Please design the top of a drone motor's spinning bell: it ties the magnet ring to the shaft and should also help to cool the windings. Heights are from the shaft flange's top face.

The flange is 46 mm across, with a 16 mm pilot standing up from it and four M5 threads at radius 17. The propeller hub sits on top of your part and is clamped by the same four screws.

The magnet ring is 164 mm outside and 152 inside. Its top face is at −5 mm, with six M3 threads at radius 79. Its magnets line the bore from −6.7 mm down. The windings below reach up to −2 mm between radii 56 and 66.

Peak torque is 48 N m, at speeds up to 2700 rpm. The ring must run true, since the air gap to the stator is under a millimetre. Rain and spray get in. Make 12,000 a year.

The magnets run true only if the shaft bore and the ring's seat share one axis. I turn the cap from a slice of 6061-T6 bar and cut both in one chucking. The seat is a 151.9 mm spigot, 1.2 mm long, in the ring's 152 mm bore.

The disc is 4 mm thick. Its underside lies on the shaft flange and so clears the windings by 2 mm. At the edge a rim reaches down 5 mm to the magnet ring.

Twelve notches, 26 mm wide, are milled through that rim. As the bell spins they throw air outward and draw fresh air through the motor. About 15 mm of rim is left between notches, and every second post carries an M3 screw.

At peak torque the rim passes 48 N m / 79 mm = 608 N, about 100 N a screw, which the clamped joint holds by friction.

CAD program (build123d, mm):

```python
"""Rotor cap. The notches in its rim pump cooling air out of the motor. The shaft flange's top face is at z = 84."""

import math
from build123d import *

CLEAR = {3: 3.4, 4: 4.5, 5: 5.5, 6: 6.6, 8: 8.5}
BELL_D, RING_Z, CAP_Z, CAP_T, CAP_SCREW_R, VENTS = 164, (41, 79), 84, 4, 79, 12
SHAFT_PILOT = 16
HUB_SCREW_R = 17
HUB_Z = CAP_Z + CAP_T
UP = Location()
HANGING = (Align.CENTER, Align.CENTER, Align.MAX)


def spots(points, z, way=UP, frame=UP):
    """Places at the points of a level, each with its z axis turned the given way."""
    return [frame * Pos(x, y, z) * way for x, y in points]


def circle_of(r, count, first=0):
    return [(r * math.cos(math.radians(first + 360 * k / count)), r * math.sin(math.radians(first + 360 * k / count))) for k in range(count)]


def holes(places, d, depth):
    with Locations(*places):
        Cylinder(d / 2, depth, align=HANGING, mode=Mode.SUBTRACT)


def outline(points, r=0, plane=Plane.XY):
    """A polygon with its corners rounded to r."""
    face = Face(Wire.make_polygon([(x, y, 0) for x, y in points]))
    face = face if face.normal_at().Z > 0 else Face(Wire.make_polygon([(x, y, 0) for x, y in reversed(points)]))
    return plane * (face.fillet_2d(r, face.vertices()) if r else face)


def turned(profile):
    """A body of revolution about z from (radius, z) corners."""
    with BuildPart() as body:
        revolve(outline(profile, 0, Plane.XZ), Axis.Z)
    return body.part


def hub_screws():
    return circle_of(HUB_SCREW_R, 4, 45)


def rotor_cap_profile():
    r, spigot = BELL_D / 2, CAP_SCREW_R - 3.05
    return [(SHAFT_PILOT / 2, CAP_Z), (spigot - 3, CAP_Z), (spigot - 3, RING_Z[1] - 1.2), (spigot, RING_Z[1] - 1.2), (spigot, RING_Z[1]), (r, RING_Z[1]), (r, HUB_Z - 1), (r - 1, HUB_Z), (SHAFT_PILOT / 2, HUB_Z)]


def cap_screws():
    return circle_of(CAP_SCREW_R, 6, 180 / VENTS)


with BuildPart() as cap:
    add(turned(rotor_cap_profile()))
    with Locations((0, 0, CAP_Z)):
        with PolarLocations(CAP_SCREW_R, VENTS):
            Box(24, 26, 10, align=HANGING, mode=Mode.SUBTRACT)
    holes(spots(hub_screws(), HUB_Z), CLEAR[5], CAP_T)
    holes(spots(cap_screws(), HUB_Z), CLEAR[3], HUB_Z - RING_Z[1])

result = cap.part
```
